- The face that a technician sees and grips on a hot-swap fan module. It ties the inlet and outlet shells together and shows which way the air goes.
- Datum: fan axis; z = 0 at the module's outlet face and 50 at its inlet face. The module is pulled out along +x.
- Shells end at x = 31.2 and span y = -32.5 to 30.2. The lid is at x = 40.3.
- Pins on the shells: 2.9 mm at x = 25.3, y = -29.3 and 27.6, tips at z = 49.7; 3.5 mm at x = 27.2, y = ±25.6, tips at z = 0.3. All are 1.9 mm tall.
- Keep clear of the inlet shell's guard rim, which stands to z = 50 within a 35.2 mm radius about x = 0, y = -1.15 and ends at x = 30.2. Keep the outlet shell's air opening free: it reaches x = 28.7 between y = ±14.5 and slants back to x = 23.7 at y = ±21.
- Release pad: 18.2 mm wide at mid-depth, inner face at y = -26, end at x = 33, on an arm that bends about x = 10.5, y = -31.6. A finger presses it toward +y; it must stop after 5 mm. The thumb needs a hold opposite.
- Push 100 N, pull 60 N, by hand, without tools.
- V-0.
- Yearly need: 500,000.

Pulling with 60 N puts 15 N on each of four pins. I let two flanges snap over them, each hole catching 0.7 mm of its pin, so the bearing pressure is only about 7 MPa. Bevelled grooves lead the pins to their holes. The flanges have to spread, which calls for a tough plastic: PC-ABS. That snap is tight and needs a trial on first mouldings.

The plate is 2 mm thick. Two notches, 11.4 mm deep, give finger and thumb room. The floor of one lies 4.9 mm from the pad's resting face, and a rib 1.4 mm thick carries that floor 2.5 mm further in. The rib is what stops the pad: as the arm bends, the pad draws back and lands at about x = 30.4, 0.8 mm behind the plate. Without the rib it would slip in past the floor.

Three arrow slots, about 1.1 mm wide, show the air's direction and can't wear off like print. The part is moulded along x, so notches and slots form in the direction of opening; only the flange holes need side pins.

CAD program (FreeCAD, mm):

```python
"""Top cover."""

import math
import FreeCAD as App
import Part
from FreeCAD import Vector

DRAFT = 0.6
FAN = 60
FAN_DEPTH = 38
RIM_HEIGHT = 6
TOP = 2 * RIM_HEIGHT + FAN_DEPTH
FOOT_X, HEAD_X, LATCH_Y, BACK_Y = -30.2, 31.2, -32.5, 30.2
MID_Y, WIDTH = (LATCH_Y + BACK_Y) / 2, BACK_Y - LATCH_Y
ARC_R = 35.2  # the guard rim's two cut corners
PAD_W = 18.2
STOP_L, STOP_T = 2.5, 1.4  # rib behind the cover's notch, which the pad meets
COVER_T, COVER_ROUND, NOTCH_DEPTH, NOTCH_MOUTH, NOTCH_FLOOR = 2, 0.6, 11.4, 26.6, 19.6
EAR_X, SILL_X = 21.7, 24  # free edges of the cover's inlet and outlet flanges
GUARD_PINS, GUARD_PIN_D = [(25.3, -29.3), (25.3, 27.6)], 2.9
OUTLET_PINS, OUTLET_PIN_D = [(27.2, -25.6), (27.2, 25.6)], 3.5
PIN_PLAY, PIN_SUNK, PIN_CATCH = 0.5, 0.3, 0.7
LIP_BEVEL = 0.3
LEAD_IN = math.tan(math.radians(30))
ARROWS, ARROW_PITCH = 3, 3.3


def outline(points, radius):
    """Polygon with rounded corners."""
    corners = []
    for before, p, after in zip(points[-1:] + points[:-1], points, points[1:] + points[:1]):
        back = (before - p).normalize()
        ahead = (after - p).normalize()
        half = back.getAngle(ahead) / 2
        reach = radius / math.tan(half)
        middle = p + (back + ahead).normalize() * (radius / math.sin(half) - radius)
        corners.append((p + back * reach, middle, p + ahead * reach))
    edges = []
    for (start, middle, end), following in zip(corners, corners[1:] + corners[:1]):
        edges.append(Part.Arc(start, middle, end).toShape())
        edges.append(Part.LineSegment(end, following[0]).toShape())
    return Part.Wire(edges)


def rectangle(x, y, height, width):
    """Corners of an upright rectangle across X, centred at mid height."""
    return [
        Vector(x, y + j * width / 2, mid + k * height / 2)
        for j, k in ((1, 1), (-1, 1), (-1, -1), (1, -1))
    ]


def prism_y(points, y, half):
    """Prism along Y from (x, z) points, reaching half to each side of y."""
    wire = Part.makePolygon([Vector(px, y - half, pz) for px, pz in [*points, points[0]]])
    return Part.Face(wire).extrude(Vector(0, 2 * half, 0))


face_x, mid = HEAD_X + COVER_T, TOP / 2
slope = math.tan(math.radians(DRAFT))

left = [Vector(face_x, y, mid + z) for y, z in ((0.95, 7.6), (-0.45, 1.2), (-1.85, -5.2))]
right = [Vector(face_x, y, mid + z) for y, z in ((-0.75, -5.2), (0.65, 1.2), (2.05, 7.6))]
tip = [Vector(face_x, y, mid + z) for y, z in ((-2.45, -5.2), (-1.3, -7.8), (-0.15, -5.2))]
left_curve = Part.BSplineCurve()
left_curve.interpolate(Points=left, InitialTangent=Vector(0, 0, -1), FinalTangent=Vector(0, 0, -1))
right_curve = Part.BSplineCurve()
right_curve.interpolate(Points=right, InitialTangent=Vector(0, 0, 1), FinalTangent=Vector(0, 0, 1))
arrow = Part.Face(
    Part.Wire(
        [left_curve.toShape()]
        + Part.makePolygon([left[-1], *tip, right[0]]).Edges
        + [right_curve.toShape(), Part.LineSegment(right[-1], left[0]).toShape()]
    )
).extrude(Vector(-COVER_T, 0, 0))

sections = []
for depth in (0, face_x - EAR_X):
    inset = depth * slope
    corners = rectangle(face_x - depth, MID_Y, TOP - 2 * inset, WIDTH - 2 * inset)
    sections.append(outline(corners, COVER_ROUND + 0.2 - inset))
cover = Part.makeLoft(sections, True, True)
cover = cover.makeFillet(COVER_ROUND, [e for e in cover.Edges if e.BoundBox.XMin > face_x - 0.01])
cover = cover.cut(
    prism_y(
        [(HEAD_X, COVER_T + 0.1), (HEAD_X, TOP - COVER_T - 0.1), (EAR_X, TOP - COVER_T), (EAR_X, COVER_T)],
        0,
        FAN,
    )
)

for way in (1, -1):  # finger notches
    half = [(WIDTH / 2 + 3, NOTCH_MOUTH / 2 + 6), (WIDTH / 2 - 0.4, NOTCH_MOUTH / 2), (WIDTH / 2 - NOTCH_DEPTH, NOTCH_FLOOR / 2)]
    notch = [Vector(face_x, MID_Y + way * y, mid + z) for y, z in half]
    notch += [Vector(face_x, MID_Y + way * y, mid - z) for y, z in half[::-1]]
    cover = cover.cut(Part.Face(outline(notch, 1)).extrude(Vector(-COVER_T, 0, 0)))

floor = LATCH_Y + NOTCH_DEPTH
sections = []
for depth in (0, STOP_L):
    inset = depth * slope
    corners = rectangle(HEAD_X - depth, floor + STOP_T / 2, PAD_W - 2 * inset, STOP_T - 2 * inset)
    sections.append(Part.makePolygon([*corners, corners[0]]))
cover = cover.fuse(Part.makeLoft(sections, True, True)).removeSplitter()

for i in range(ARROWS):
    cover = cover.cut(arrow.translated(Vector(0, (i - (ARROWS - 1) / 2) * ARROW_PITCH, 0)))

# inlet flange: round the ears, then clear the guard's rim
ears = Part.makeBox(FAN - EAR_X - 0.1, WIDTH, 3, Vector(EAR_X + 0.1, LATCH_Y, TOP - 3))
ears = ears.makeFillet(1.5, [e for e in ears.Edges if e.BoundBox.ZLength > 2])
cover = cover.cut(Part.makeBox(EAR_X + 2, WIDTH, 3, Vector(0, LATCH_Y, TOP - 3)).cut(ears))
cover = cover.cut(
    Part.makeCylinder(ARC_R + 0.2, 3, Vector(0, MID_Y, TOP - 3)).common(
        Part.makeBox(2 * (0.2 - FOOT_X), 2 * FAN, TOP, Vector(FOOT_X - 0.2, -FAN, TOP / 2))
    )
)

# where the outlet's opening runs along the cover's flange
sill = [(0, -FAN), (SILL_X, -FAN), (SILL_X, -21), (29, -14.5), (29, 14.5), (SILL_X, 21), (SILL_X, FAN), (0, FAN)]
cover = cover.cut(Part.Face(outline([Vector(x, y, 0) for x, y in sill], 3)).extrude(Vector(0, 0, 3)))

for z, way, d, pins, edge, half_ramp in (
    (TOP, -1, GUARD_PIN_D, GUARD_PINS, EAR_X, 5),
    (0, 1, OUTLET_PIN_D, OUTLET_PINS, SILL_X, 2.1),
):
    for x, y in pins:
        cover = cover.cut(Part.makeCylinder((d + PIN_PLAY) / 2, 3, Vector(x, y, z), Vector(0, 0, way)))
    for x, y in pins:  # a groove with a bevelled mouth leads each pin to its hole, and runs out so that the flange can spring
        lip = z + way * (PIN_SUNK + PIN_CATCH)
        ramp = [
            (x + 1, lip + way * 0.15),
            (x + 5, z + way * (COVER_T + 0.2)),
            (edge - 0.1, z + 3 * way),
            (edge - 0.1, lip - way * LIP_BEVEL),
            (edge - 0.1 + LIP_BEVEL / LEAD_IN, lip),
        ]
        cover = cover.cut(prism_y(ramp, y, half_ramp))

result = cover.removeSplitter()
Part.show(result)
```
